This part fastens the end of a thin curved steel tape to a corner fitting on an antenna's rim, and also holds the end of the cloth sleeve round the tape. Distances run along the tape from the fitting's pivot.

- Tape: 0.12 mm thick, outer radius 13.12 mm, arc 88 degrees, lying on a tongue of matching curve that ends at 22 mm.
- M3 threads in the tongue at 9 and 15.5 mm, on the tape's crown. Screws come from outside.
- Sleeve: 20 mm wide, 0.5 mm cloth, starting at 18.7 mm, its outer wall lying on the tape's crown.
- The fitting's body fills the first 5 mm.
- Thrust 15 N, reversed when the tape snaps straight. The rim is wound up for launch, so nothing may stand out further than needed.
- 96 a year.

Screw heads alone would dent a 0.12 mm tape and let it flatten at the holes. The clamp therefore has a hollow seat of the tape's own 13.12 mm radius, which presses it onto the tongue over 75 of its 88 degrees and keeps the end curved.

It is milled from aluminium standing on end, so that one contour cuts both seat and outside. It is 19 mm wide and 16.7 mm long, from 5.3 to 22 mm. Over the crown it is 2.5 mm thick, and the outer edges are rounded to 1.5 mm.

The last 3.5 mm are relieved to a lip. It stands 0.4 mm above the tape's crown, so it squeezes the 0.5 mm cloth by 0.1 mm, and the sleeve needs no fastener of its own. Two 3.4 mm holes take the screws.

The part in build123d (millimetres):

```python
"""Rim clamp."""

from functools import cache
from build123d import *

CLEAR = {2.5: 2.9, 3: 3.4, 4: 4.5, 5: 5.5, 6: 6.6}
RIM_H = 20
RIM_W = 8
RIM_T = 0.5
TAPE_T = 0.12
TAPE_R = 13
TAPE_CROWN = 1.3  # outside the line between two pivots, which so runs through the centre of the tape's section
TONGUE_END = 22
CLAMP_FROM, CLAMP_H, CLAMP_T, RIM_SCREWS = 5.3, 19, 2.5, (9, 15.5)  # along the rim, all is measured from the pivot
CLAMP_WRAP, CLAMP_LIP, CLAMP_PINCH = 2.7, 3.5, 0.1
TONGUE_THREADS = [Pos(TAPE_CROWN, 0, s) * Rot(0, 90, 0) for s in RIM_SCREWS]
TAPE_AXIS = TAPE_CROWN - TAPE_T - TAPE_R


@cache
def make_rim_clamp():
    """Two screws go through it and through the tape spring, and draw its hollow seat onto the tongue. Its lip pinches the end of the rim band."""
    with BuildPart() as clamp:
        with BuildSketch(Plane.XY.offset(CLAMP_FROM)) as section:
            with Locations((TAPE_CROWN + CLAMP_T, 0)):
                Rectangle(CLAMP_T + CLAMP_WRAP, CLAMP_H, align=(Align.MAX, Align.CENTER))
            fillet(section.vertices().group_by(Axis.X)[-1], 1.5)
            with Locations((TAPE_AXIS, 0)):
                Circle(TAPE_R + TAPE_T, mode=Mode.SUBTRACT)
        extrude(amount=TONGUE_END - CLAMP_FROM)
        with Locations((TAPE_CROWN + RIM_T - CLAMP_PINCH, 0, TONGUE_END)):
            Box(RIM_W, RIM_H, CLAMP_LIP, align=(Align.MAX, Align.CENTER, Align.MAX), mode=Mode.SUBTRACT)
        with Locations(*TONGUE_THREADS):
            Hole(CLEAR[3] / 2)
    return clamp.part


result = make_rim_clamp()
```
